Six power transistors on the underside of a robot joint's drive board must be cooled through the aluminium motor carrier below. Heights are from the carrier's face, and x and y from the joint's axis. The transistors stand in a row at x = −19 mm, from y = −30 to 0, with their faces at 33 mm; a soft pad takes up 1.4 mm under them. In between lie a brake of 49 mm radius, 18 mm high, and an encoder board whose screw heads reach 28.4 mm. The housing's wall is at 72 mm radius, but the drive is pushed into the housing with this part already on it, through a bore of 60 mm radius. The carrier has two M3 threads 10 mm apart, at 52.2 mm along the 220° direction. Live pins begin at x = −7.5 mm and need 5 mm of air. About 4 W must pass; 1600 are made a year.

The heat has to go round the brake, so the part is an upside-down L: a leg beside the brake and a shelf over the encoder board. That shape is constant across its width, so I saw 36 mm lengths from a 6063 extrusion, which conducts well.

The leg is 7 mm thick and starts at 49.5 mm radius, half a millimetre off the brake. Its outer corners lie at 59.3 mm radius, so they pass the housing's bore with 0.7 mm to spare. The shelf is 2.5 mm thick with its top at 31.6 mm, which leaves 0.7 mm over the encoder's screws. Pad, shelf and leg together come to about 3 K/W, so 4 W costs some 12 K.

Height decides how hard the pad presses, so the foot is milled to length after sawing. The shelf is trimmed at x = −14.5 mm, 7 mm from the live pins. Two long M3 screws run down through the leg, with their heads sunk 2.4 mm.

The part in FreeCAD (millimetres):

```python
"""Heat bridge. Leads the power stage's heat past the brake into the motor carrier, and so to the housing.
In the part's own axes y is the height above the carrier's face, x runs out from the joint's axis along the 220° direction, and z runs across the width.
STAGE_X, STAGE_Y and BRIDGE_EDGE are in the joint's x and y."""

import FreeCAD as App
import Part
from FreeCAD import Vector

CLEAR = {2: 2.4, 2.5: 2.9, 3: 3.4, 4: 4.5, 5: 5.5, 6: 6.6, 8: 9}
LONG_SPACER_HEIGHT = 16  # from the brake to the board
BRAKE_LENGTH = 18
STAGE_X = -19
STAGE_Y = -15
STAGE_HEIGHT = 1
BRIDGE_ANGLE, BRIDGE_W, BRIDGE_T = 220, 36, 2.5  # the heat bridge's direction from the joint's axis, its width, and its shelf's thickness
BRIDGE_TIP, BRIDGE_LEG, BRIDGE_SCREW, BRIDGE_HOLE, BRIDGE_WELL = 9, (49.5, 56.5), (3, 35), (52.2, 5), (6, 2.4)
PAD_W, PAD_L, PAD_T, PAD_SQUEEZE = 8, 37, 2, 0.6  # brake, spacer, transistor and bridge stray by 0.35 at most in all
BRIDGE_EDGE = STAGE_X + PAD_W / 2 + 0.5  # the shelf ends at this x, 7 short of the motor plug's pins


def drill(shape, places, d, depth):
    return shape.cut([Part.makeCylinder(d / 2, depth, p, Vector(0, -1, 0)) for p in places])


BRIDGE_AT = App.Placement(Vector(0, 0, 0), App.Rotation(Vector(0, 0, 1), BRIDGE_ANGLE) * App.Rotation(Vector(1, 0, 0), 90))
BRIDGE_HEIGHT = LONG_SPACER_HEIGHT + BRAKE_LENGTH - STAGE_HEIGHT - PAD_T + PAD_SQUEEZE
SHELF_EDGE_AT = BRIDGE_AT.inverse() * App.Placement(Vector(BRIDGE_EDGE, STAGE_Y, BRIDGE_HEIGHT), App.Rotation())  # its y runs along the slanted edge, its x away from the shelf


def bridge_holes(height):
    return [Vector(BRIDGE_HOLE[0], height, side * BRIDGE_HOLE[1]) for side in (-1, 1)]


def bridge_section():
    (inner, outer), shelf = BRIDGE_LEG, BRIDGE_HEIGHT - BRIDGE_T
    return [(inner, 0), (outer, 0), (outer, BRIDGE_HEIGHT), (BRIDGE_TIP, BRIDGE_HEIGHT), (BRIDGE_TIP, shelf), (inner - 10, shelf), (inner, shelf - 4)]


points = [Vector(x, y, -BRIDGE_W / 2) for x, y in bridge_section()]
bridge = Part.Face(Part.makePolygon(points + points[:1])).extrude(Vector(0, 0, BRIDGE_W))
bridge = drill(bridge, bridge_holes(BRIDGE_HEIGHT), CLEAR[BRIDGE_SCREW[0]], BRIDGE_HEIGHT)
bridge = drill(bridge, bridge_holes(BRIDGE_HEIGHT), *BRIDGE_WELL)
beyond_edge = Part.makeBox(BRIDGE_W, 2 * PAD_L, 4 * BRIDGE_T, Vector(0, -PAD_L, -2 * BRIDGE_T))
bridge = bridge.cut(beyond_edge.transformed(SHELF_EDGE_AT.toMatrix()))

result = bridge.removeSplitter()
Part.show(result)
```
